Five M2 cap screws, side by side at 4.3 mm pitch, set the cords of a prosthetic hand. Their 3.8 mm heads need something to pull against, and that is this part.

Datum: the middle screw's axis where it leaves the part on the cord side. There the part leans on a 3 mm wall of sintered PA12. The wall has a 2.4 mm slot for each shank, open toward the floor, because everything drops in from that side. The floor is 4 mm below the screw axes and may be recessed by up to 1.5 mm. Above the axes there are 3.5 mm, across there are 26 mm between two M3 inserts, and along the screws 2 mm.

In a grip a cord pulls with up to 60 N; if the thumb is blocked wide open, its cord alone pulls with 370 N. The place gets damp. Make 400 a year.

Without this part the heads would bear on PA12 beside open slots. Under one head about 4.8 mm² would remain, and 370 N on that is 77 MPa, far over the plastic's 48. A stiff bar spreads the pull over the wall between the slots.

It is 1.5 mm stainless 304, which stands the damp. The outline is laser-cut, and the five 2.2 mm holes are drilled in a jig, so that the screws stay parallel at 4.3 mm pitch.

The bar is 23 mm wide, which leaves 1.8 mm of steel outside the end holes. It is 7.5 mm high: 5 mm below the screw axes, so that its foot stands 1 mm deep in the floor, and 2.5 mm above them, so that each head is fully backed. The corners are rounded by 2 mm.

The model, in CadQuery:

```python
"""Trim bar.

The origin is on the middle screw's axis, on the side of the heads; +y points away from the floor, +z to the cords.
The brief's datum, on the cord side, is at z = 1.5.
"""

import cadquery as cq

PLATE_T = 1.5
M2_CLEAR = 2.2
DECK_Y = 28.5
TRIM_AT, TRIM_PITCH = (0, 32.5, -115), 4.3  # where the middle screw leaves the bar, in the forearm's frame
TRIM_ORDER = ("thumb", "index", "middle", "ring", "little")  # one screw for each digit's cord
TRIM_BAR = (23, 7.5, 2, 1)  # width, height, rounding, depth in the floor, which lies at DECK_Y
TRIM_XS = [(k - 2) * TRIM_PITCH for k in range(len(TRIM_ORDER))]

width, height, rounding, sunk = TRIM_BAR
bar = (
    cq.Workplane("XY", origin=(0, DECK_Y - sunk + height / 2 - TRIM_AT[1], 0))
    .box(width, height, PLATE_T, centered=(True, True, False))
    .edges("|Z")
    .fillet(rounding)
    .faces(">Z")
    .workplane(origin=(0, 0, 0))
    .pushPoints([(x, 0) for x in TRIM_XS])
    .hole(M2_CLEAR)
)

result = bar
```
